We need the deck of a two-wheel robot car, 50,000 a year. It carries everything and takes the knocks in front. Datum: middle of the drive axle, x rearward, both sides alike.

- Gearboxes bear on its underside, x -11 to 26, y 30 to 48.5. Each hangs from two uprights (stem 11.2 x 3, head 15 wide) at x 20.5, centred on y 28.6 and 50.4.
- Encoder discs rise 1.5 mm into it at x 0, y 20.9 to 23.4; light barriers straddle them.
- Caster: four M3, 24 x 31 about x 113.5.
- Cell holder: two M3 at x 68, y 22.8.
- Snap-in switch for a 3 mm panel: body 12.8 x 8.6, x 28.5.
- Motor leads rise beside the switch.
- Tyres: y 54.5 outward, x within 31.

Each wheel pushes up 4.3 N at y 68. Schools bolt on bare boards and sensors, and the hole pattern changes between batches. Stay within x -100 to 140.

A hole pattern that changes without tooling points to laser cutting, and bare boards need an insulator. I take acrylic sheet, 3 mm thick because the switch snaps into that.

Between the tyres the deck is 100 mm wide, 4.5 mm clear of each. The outer uprights therefore get edge notches 1.1 mm deep; the inner ones get closed slots of 11.6 x 3.3. Ahead of the tyres it widens to a 148 mm bumper with rounded front corners and three 4.2 mm slots for sensors. Its rear corners, at x -44, would be sharp 79° points; I round them to a 3 mm radius, as schoolchildren handle the car.

A cross-shaped opening takes each disc lengthwise and its light barrier across. The strip that carries the gearbox, 37.5 mm wide like the gearbox itself, is narrowest here. At the inner end of the disc's opening, y 19, 4.3 x 49 = 211 N mm on the 18 mm left gives 8 MPa, which acrylic bears.

The holder's slots run sideways, so they also accept holders with other screw pitches. Wire holes are 5.3 mm, and the caster's holes 3.5. The weak spots in a crash are the 2.3 mm webs between the bumper's slots, the 1.4 mm outside one pair of its holes and the 1.7 mm between the left wing's slot and the single hole behind it.

The model, in CadQuery:

```python
"""Deck. z = 0 is its underside, 11.25 mm above the drive axle."""

import cadquery as cq

SIDES = (-1, 1)  # left, right
SHEET_T = 3
NOSE_X, TAIL_X, BUMPER_X = -79, 131, -44
BODY_W, BUMPER_W = 100, 150  # the bumper's before its rear corners are rounded
BUMPER_R = 3  # of those corners
NOSE_CURVE = [(-71.5, 45), (-60.5, 65), (BUMPER_X, BUMPER_W / 2)]  # ends of tangent arcs
TAIL_CURVE = [(128, 33), (123.5, 46), (117, BODY_W / 2)]
SMALL_HOLE, FIXING_HOLE, WIRE_HOLE = 3.1, 3.5, 5.3
SMALL_HOLES = [(-75, 7), (-67.2, 48), (-63.3, 53.8), (-59.4, 59.6), (-60.3, 24.7)]
ODD_HOLE = (-49.2, -53.8)  # in the left wing only
EDGE_HOLE_Y = 46
FIXING_HOLES = [(-35, 42.5), (-29.3, 40.5), (-22, 24.5), (0, 11.5), (0, 33), (113.3, 20), (124.4, 27.2), (126, 6.8),
                *[(x, EDGE_HOLE_Y) for x in (41, 46.2, 57, 70.7, 118.4)]]
CENTRE_HOLE_PITCH = 14.7
LEAD_HOLE_X, LEAD_HOLE_Y = 32, 14.5
WIRE_HOLES = [(-17, 33.6), (LEAD_HOLE_X, LEAD_HOLE_Y), (62.6, 37.6)]
SERVO_HOLE_X, SERVO_HOLE_D = -48.5, 19.5
SENSOR_SLOT_W = 4.2
FRONT_SLOT_X, FRONT_SLOT_L = -66.3, 66
WING_SLOT_AT, WING_SLOT_L, WING_SLOT_ANGLE = (-57.6, 50.3), 34.5, 59
WINDOW_PITCH, WINDOW_W = 8, 4.7
FRONT_WINDOW_AT, FRONT_WINDOW_L = (-43.8, 33), 8
REAR_WINDOW_AT, REAR_WINDOW_L = (85.2, 40.7), 9
CROSS_Y, CROSS_ALONG, CROSS_ACROSS = 22.3, (19.5, 6.5), (6, 14.5)
BRACKET_SLOT, NOTCH_L = (11.6, 3.3), 13
SWITCH_X, SWITCH_CUT, SWITCH_RELIEF = 28.5, (13.2, 9), (14.2, 5.5)  # KCD11 rocker switch
HOLDER_X, HOLDER_SLOT_Y, HOLDER_SLOT = 68, 19.2, (14.5, 3.8)
CASTER_X, CASTER_HOLES = 113.5, (24, 31)
HALF_T = 9.2
MOUNT_X = 20.5
PAD_H = 0.4
DRIVE_Y = 39.3
INNER_BRACKET_Y = DRIVE_Y - HALF_T - SHEET_T / 2
OUTER_BRACKET_Y = DRIVE_Y + HALF_T + PAD_H + SHEET_T / 2


def both_sides(points):
    return [(x, side * y) for x, y in points for side in SIDES]


def deck_blank():
    edges = []
    for start, curve in ((NOSE_X, NOSE_CURVE), (TAIL_X, TAIL_CURVE)):
        point, tangent = cq.Vector(start, 0, 0), cq.Vector(0, 1, 0)
        for x, y in curve:
            end = cq.Vector(x, y, 0)
            arc = cq.Edge.makeTangentArc(point, tangent, end)
            edges.append(arc)
            point, tangent = end, arc.tangentAt(1)
    corners = [cq.Vector(*p, 0) for p in (NOSE_CURVE[-1], (BUMPER_X, BODY_W / 2), TAIL_CURVE[-1])]
    edges += [cq.Edge.makeLine(a, b) for a, b in zip(corners, corners[1:])]
    edges.append(cq.Edge.makeLine(cq.Vector(TAIL_X, 0, 0), cq.Vector(NOSE_X, 0, 0)))
    return (
        cq.Workplane("XY")
        .add(cq.Wire.assembleEdges(edges))
        .toPending()
        .extrude(SHEET_T)
        .edges("|Z").edges(">Y").fillet(BUMPER_R)  # the bumper's rear corners
        .mirror("XZ", union=True)
        .pushPoints(both_sides([(MOUNT_X, OUTER_BRACKET_Y)]))
        .rect(NOTCH_L, SHEET_T).cutThruAll()  # notches for the outer brackets
    )


caster_points = both_sides([(CASTER_X + end * CASTER_HOLES[0] / 2, CASTER_HOLES[1] / 2) for end in SIDES])
front_windows = both_sides([(FRONT_WINDOW_AT[0], FRONT_WINDOW_AT[1] + i * WINDOW_PITCH) for i in (-1, 0, 1)])
rear_windows = both_sides([(REAR_WINDOW_AT[0] + i * WINDOW_PITCH, REAR_WINDOW_AT[1]) for i in (-1, 0, 1)])

deck = (
    deck_blank()
    .pushPoints([*both_sides(SMALL_HOLES), ODD_HOLE]).circle(SMALL_HOLE / 2).cutThruAll()
    .pushPoints(both_sides(FIXING_HOLES)).circle(FIXING_HOLE / 2).cutThruAll()
    .pushPoints([(i * CENTRE_HOLE_PITCH, 0) for i in (-1, 0, 1)]).circle(FIXING_HOLE / 2).cutThruAll()
    .pushPoints(caster_points).circle(FIXING_HOLE / 2).cutThruAll()
    .pushPoints(both_sides(WIRE_HOLES)).circle(WIRE_HOLE / 2).cutThruAll()
    .pushPoints([(SERVO_HOLE_X, 0)]).circle(SERVO_HOLE_D / 2).cutThruAll()
    .pushPoints([(FRONT_SLOT_X, 0)]).slot2D(FRONT_SLOT_L, SENSOR_SLOT_W, 90).cutThruAll()
)
for side in SIDES:
    deck = (
        deck.pushPoints([(WING_SLOT_AT[0], side * WING_SLOT_AT[1])])
        .slot2D(WING_SLOT_L, SENSOR_SLOT_W, side * WING_SLOT_ANGLE).cutThruAll()
    )
deck = (
    deck.pushPoints(front_windows).rect(FRONT_WINDOW_L, WINDOW_W).cutThruAll()
    .pushPoints(rear_windows).rect(WINDOW_W, REAR_WINDOW_L).cutThruAll()
)
for size in (CROSS_ALONG, CROSS_ACROSS):  # for the encoder discs and their readers
    deck = deck.pushPoints(both_sides([(0, CROSS_Y)])).rect(*size).cutThruAll()
deck = deck.pushPoints(both_sides([(MOUNT_X, INNER_BRACKET_Y)])).rect(*BRACKET_SLOT).cutThruAll()
for size in (SWITCH_CUT, SWITCH_RELIEF):
    deck = deck.pushPoints([(SWITCH_X, 0)]).rect(*size).cutThruAll()
deck = deck.pushPoints(both_sides([(HOLDER_X, HOLDER_SLOT_Y)])).slot2D(*HOLDER_SLOT, 90).cutThruAll()

result = deck
```
